- Job: carry two solar panels, 13 g each, above and outside a toy rover's deck, and anchor the rear end of the strip that clamps the motor.
- Datum: middle of the foot, on the deck's top; y across, z up, in mm.
- Deck: 60 wide, 2.5 thick, slots 10 x 2.5 at y = ±15.
- Panel pads: 2.5 thick, undersides at z = 32, each with a slot 10 x 2.5 centred at y = ±42.5. The panels' centres lie 9 behind the bracket.
- Motor strip: 20 wide, 2.5 thick, underside at z = 12.5, slot 10 x 2.5 at y = 0. It must be drawn down by at least 0.8 to grip the motor.
- Six leads pass down the middle, above the strip.
- Load: 10 N down on each panel.
- Must come apart again. 20,000 a year.

The panels sit wider than the deck and the leads need the middle, so the outline is a V: a 59 mm foot, a solid bar up to 12.5 mm, and two arms leaning out 33° to z = 32. It is one piece of 2.5 mm plywood, laser-cut to suit the slots.

The joints carry pull and must come apart, so all five tabs are screwed. Each has a slit 1.6 mm wide in which a 2.2 x 6 screw cuts its own thread. The tabs are 2.2 mm high and end inside the 2.5 mm plates, so the screw's head clamps the plate and not the tab.

Under the strip a notch 1 mm deep and 20.4 mm wide gives the clamp its travel.

The panels' 9 mm offset bends the foot: 20 N x 9 mm = 180 N·mm. If the two slit tabs took it all, they would see 180 / 17.7 mm³ = 10 MPa, which plywood carries.

The part in CadQuery (millimetres):

```python
"""V bracket, drawn flat: x is the brief's y, y is its z, and the sheet's thickness lies on +z. Origin in the middle of the foot."""

from math import radians, tan
import cadquery as cq

PLY = 2.5  # thin craft sheet; set to each batch as measured, and the plates' slots follow it
TAB = 10  # length of every slot
TAB_GRIP = 0.1  # a tab is this much longer than its slot
TAB_LEAD = 0.3  # lead-in at a tab's corners
SLIT_W, SLIT_DEPTH = 1.6, 6.5  # a screw cuts its thread in this slit of a tab; the depth counts from under its head
SCREWED_TAB = PLY - 0.3  # ends inside its slot, so that the screw's head clamps the plate
TAKE_UP, TAKE_UP_PLAY = 1, 0.2  # a notch in the bracket leaves the screw this travel under the strip
BRACKET_FOOT, BRACKET_WAIST, BRACKET_H = 59, 12.5, 32
ARM_W, ARM_LEAN = 15.5, 33
BRACKET_TAB_Y = 15
ARM_Y = BRACKET_FOOT / 2 + BRACKET_H * tan(radians(ARM_LEAN)) - ARM_W / 2
POST_GAP = 15
STRIP_W = POST_GAP + 2 * PLY


def tab(x, y, toward, height=PLY):
    """A tab standing on an edge at x, y; toward is its direction in degrees from +y."""
    return (
        cq.Workplane("XY")
        .box(TAB + TAB_GRIP, height, PLY, centered=(True, False, False))
        .edges("|Z")
        .edges(">Y")
        .chamfer(TAB_LEAD)
        .rotate((0, 0, 0), (0, 0, 1), toward)
        .translate((x, y, 0))
    )


waist = BRACKET_FOOT / 2 + BRACKET_WAIST * tan(radians(ARM_LEAN)) - ARM_W
half = [(BRACKET_FOOT / 2, 0), (ARM_Y + ARM_W / 2, BRACKET_H), (ARM_Y - ARM_W / 2, BRACKET_H), (waist, BRACKET_WAIST)]
tabs = [(0, BRACKET_WAIST - TAKE_UP, 0), (BRACKET_TAB_Y, 0, 180), (-BRACKET_TAB_Y, 0, 180)]
tabs += [(ARM_Y, BRACKET_H, 0), (-ARM_Y, BRACKET_H, 0)]  # screwed like the others

notch = (
    cq.Workplane("XY")
    .center(0, BRACKET_WAIST)
    .rect(STRIP_W + 2 * TAKE_UP_PLAY, 2 * TAKE_UP)
    .extrude(PLY)
)
slit = (
    cq.Workplane("XY")
    .box(SLIT_W, SLIT_DEPTH, PLY, centered=(True, False, False))
    .translate((0, PLY - SLIT_DEPTH, 0))
)

bracket = (
    cq.Workplane("XY")
    .polyline(half + [(-x, y) for x, y in reversed(half)])
    .close()
    .extrude(PLY)
    .cut(notch)
)
for x, y, toward in tabs:
    bracket = bracket.union(tab(x, y, toward, SCREWED_TAB))
    bracket = bracket.cut(slit.rotate((0, 0, 0), (0, 0, 1), toward).translate((x, y, 0)))

result = bracket
```
